Job: hide the lit hub of the fuel pointer in a car instrument cluster, so the driver sees only the blade glow.

Datum, mm: dial face z=0 on the pointer's axis, with the driver at positive z. The pointer's hub is a disc Ø8.08 from z=4.8 to 6.8, partly cut away at the rear, on a Ø4 stem. Its blade runs out to one side, 2.4 wide, from z=4.8 to 8.2 where it leaves the hub; behind the axis it ends at 3.6. LEDs shine up through an Ø8.4 hole in the dial.

The cap turns with the pointer, so keep at least 1 mm off the dial, and stay within Ø12 to leave the scale free. It goes on from the front by hand before the pointer is fitted, and must not come loose through vibration or at 85 °C. It adds to what a small motor turns, so keep it light. One per cluster, 300,000 a year.

The cap has to hold on a disc with a blade sticking out, by a push alone. I make it a slotted cup that springs open, moulded in dark grey PC-ABS, which is opaque and stays springy enough at 85 °C.

The slot is 2.8 mm wide, 0.2 mm clear of the blade on each side, and crosses nearly the whole top. The cup can therefore open as the blade passes. Two barbs at its mouth then close under the blade, about 0.5 mm on each side. Two beads, 0.25 mm high, catch under the hub's edge. The same spring lets the beads strip off the tool's core.

The bore is Ø8.0 on a hub of Ø8.08, so the cap sits without rattle. The wall is 1.2 mm, which keeps the outside to Ø10.6. The rim stands 1.5 mm above the dial and overlaps its hole by 1.1 mm all round, which shades the LEDs.

CAD program (OpenSCAD, mm):

```openscad
// Small cap.

$fn = 96;

PLAY = 0.2;
DRAFT = 1;
SHORT = [15.2, 10.4];
BLADE_W = 2.4;
BLADE_Z = 4.8;
CAP_Z = 1.5;
CAP_TOP = 8;
CAP_WALL = 1.2;
CAP_BEAD = 0.25;
CAP_BARB = 0.5;
CAP_CATCH = BLADE_Z - PLAY;
CAP_ROUND = 0.4;
eps = 0.01;

// A profile of (y, z) points, drawn along x to both sides.
module across(profile, width) {
    rotate([90, 0, 90])
        linear_extrude(width, center = true)
            polygon(profile);
}

// A profile of (r, z) points, revolved about z.
module turned(profile) {
    rotate_extrude()
        polygon(profile);
}

// The hollow of a cap, with two beads that lie under the pointer's hub.
module cap_room(d) {
    bore = d / 2 - CAP_WALL;
    under = CAP_TOP - CAP_WALL;
    difference() {
        turned([
            [0, CAP_Z - eps],
            [0, under],
            [bore, under],
            [bore, BLADE_Z],
            [bore + 0.15, CAP_Z],
            [bore + 0.15, CAP_Z - eps]
        ]);
        for (side = [0, 1])
            mirror([0, side, 0])
                across([
                    [bore + PLAY, BLADE_Z + 0.1],
                    [bore - CAP_BEAD, BLADE_Z - 0.4],
                    [bore - CAP_BEAD, BLADE_Z - 0.7],
                    [bore + PLAY, BLADE_Z - 2.2]
                ], d);
    }
}

// The drafted outside of a cap, with a rounded top edge.
module cap_body(d) {
    foot = (d + PLAY) / 2;
    z = CAP_TOP - CAP_ROUND;
    r = foot - (z - CAP_Z) * tan(DRAFT) - CAP_ROUND / cos(DRAFT);
    steps = 24;
    turned([
        [0, CAP_Z],
        [foot, CAP_Z],
        for (i = [0:steps])
            let (a = DRAFT + (90 - DRAFT) * i / steps)
                [r + CAP_ROUND * cos(a), z + CAP_ROUND * sin(a)],
        [0, CAP_TOP]
    ]);
}

d = SHORT[1];

side = BLADE_W / 2 + PLAY;
crest = BLADE_W / 2 - CAP_BARB;
mouth = [
    [crest, CAP_CATCH + eps],
    [crest, CAP_CATCH - 0.5],
    [side, CAP_Z],
    [side, CAP_Z - eps]
];

// the slot for the blade, narrowing downwards from the top
x0 = CAP_WALL - d / 2 + 0.1;
x1 = d;
module slot() {
    depth = CAP_TOP - CAP_CATCH;
    size = [x1 - x0, 2 * side];
    low = size - 2 * depth * tan(DRAFT) * [1, 1];
    high = size + 2 * eps * tan(DRAFT) * [1, 1];
    translate([(x0 + x1) / 2, 0, CAP_CATCH])
        linear_extrude(depth + eps, scale = [high[0] / low[0], high[1] / low[1]])
            square(low, center = true);
}

difference() {
    cap_body(d);
    cap_room(d);
    slot();
    translate([d / 2, 0, 0])
        across([
            each mouth,
            for (i = [len(mouth) - 1:-1:0]) [-mouth[i][0], mouth[i][1]]
        ], d);
}
```
